A drone's hollow rear left arm is open below, where its wires and lamp are put in. This part closes it. Lengths in millimetres run along the arm from its fold axis, widths from the arm's centre line, and heights up from its underside.

- The opening is 7.1 wide along the beam and starts about 7 from the axis. It widens to an 18.6 circle round the motor, at 72.
- A ledge at height 1.1 runs round that circle.
- Two bosses end at height 2.4, at 15.5 and 52.5 along, cored 1.1 for 1.4 mm screws with 2.7 mm heads.
- A lamp board, 22 long, 6 high and 0.8 thick, stands on edge at height 1.1, centred at 34. It faces the drone's nose and is glued to the back of its lens, which also stands at height 1.1 and sits in a window in the arm's wall with 0.1 of play. The board's back is 0.5 forward of the centre line and must not lean away.
- Wires run above height 2.6.
- Nothing may hang below the arm.
- 100,000 a year, dry use.

The cover carries almost no load, so a flat plate 1.1 mm thick is enough, injection moulded in ABS. It follows the opening with 0.15 mm of play and lies flush with the arm's underside. Round the motor it rests on the ledge.

The bosses end 2.4 mm up, above the plate. At each screw I raise a small cup to meet the boss. The cup is 1.3 mm deep from below, so the 1.4 mm screw's head sinks into it and nothing sticks out.

The lamp board stands directly on the plate. Behind it a rib 14 mm long rises 1.4 mm, with 0.1 mm of clearance, and keeps the board's foot from sliding back. The lens, glued to the board and caught in its window, keeps the board upright. The rib ends at a height of 2.5 mm, so the wires pass over it. All these features rise from one side of the plate or are cored from the other, so a plain two-part mould makes it.

CAD program (CadQuery, mm):

```python
"""Rear left cover. Origin on the fold axis, at the arm's underside; x runs along the arm and z up.
The arm's centre line is drawn at y = -3.5, and the mirroring at the end brings it to y = 3.5."""

import math
import cadquery as cq

WALL = 1.1
ARM_WALL = 1.45
PLAY = 0.15
SMALL_CLEAR = 1.6
SMALL_HEAD = 3.1
REAR_LENGTH = 72
ARM_V = -3.5
ARM_WIDTH = 10
KNEE = (11, -2.5, 6)  # centre and radius of the root's outer corner
POD_R = 10.75
ARM_LENS_U = 34
COVER_SCREWS_U, COVER_CUP = (15.5, 52.5), 2.4
LENS_BACK, LAMP_GAP = ARM_WALL + 0.1, 2.15  # the lens's flange, and the board behind it
ARM_BOARD = (22, 6, 0.8)


def tangent(a, b):
    """The direction, in degrees, of the outward normal of the line that runs from circle a to circle b."""
    dx, dy = b[0] - a[0], b[1] - a[1]
    lean = (a[2] - b[2]) / math.hypot(dx, dy)
    return math.degrees(math.atan2(dy, dx) + math.asin(lean)) - 90


def belt(circles, by=0.0):
    """An outline laid anticlockwise round circles (x, y, radius); a negative radius is a hollow."""
    spans = []
    for k, (x, y, r) in enumerate(circles):
        a, b = tangent(circles[k - 1], circles[k]), tangent(circles[k], circles[(k + 1) % len(circles)])
        sweep = (b - a) % math.copysign(360, r)
        angles = [math.radians(a + sweep * part) for part in (0, 0.5, 1)]
        spans.append([(x + (r - by) * math.cos(t), y + (r - by) * math.sin(t)) for t in angles])

    start, middle, end = spans[0]
    outline = cq.Workplane("XY").moveTo(*start).threePointArc(middle, end)
    for start, middle, end in spans[1:]:
        outline = outline.lineTo(*start).threePointArc(middle, end)
    return outline.close()


def arm_outline(length):
    """Knee, beam and pod. The cover stops short of the barrel."""
    outer, inner = ARM_V - ARM_WIDTH / 2, ARM_V + ARM_WIDTH / 2
    pod = [(length - 12.6, outer - 5, -5), (length, ARM_V, POD_R), (length - 12.6, inner + 5, -5)]
    return [(7.6, -4.2, 2.2), KNEE, *pod, (8.6, -0.9, 2.4)]


cover = belt(arm_outline(REAR_LENGTH), by=ARM_WALL + PLAY).extrude(WALL)

screws = [(u, ARM_V) for u in COVER_SCREWS_U]
cups = (
    cq.Workplane("XY", origin=(0, 0, 0.5))
    .pushPoints(screws)
    .circle((SMALL_HEAD + 1.9) / 2)
    .extrude(COVER_CUP - 0.5, taper=2)
)
heads = cq.Workplane("XY").pushPoints(screws).circle(SMALL_HEAD / 2).extrude(COVER_CUP - WALL, taper=2)
holes = cq.Workplane("XY").pushPoints(screws).circle(SMALL_CLEAR / 2).extrude(COVER_CUP)
cover = cover.union(cups).cut(heads).cut(holes)

# A rib backs the lamp board
wall_v = ARM_V + ARM_WIDTH / 2
rib_v = wall_v - (LENS_BACK + LAMP_GAP + ARM_BOARD[2] + 0.7)
rib = (
    cq.Workplane("XY", origin=(ARM_LENS_U, rib_v, 0.5))
    .rect(14, 1.2)
    .extrude(WALL + 1.4 - 0.5)
)
cover = cover.union(rib)

result = cover.mirror("XZ")
```
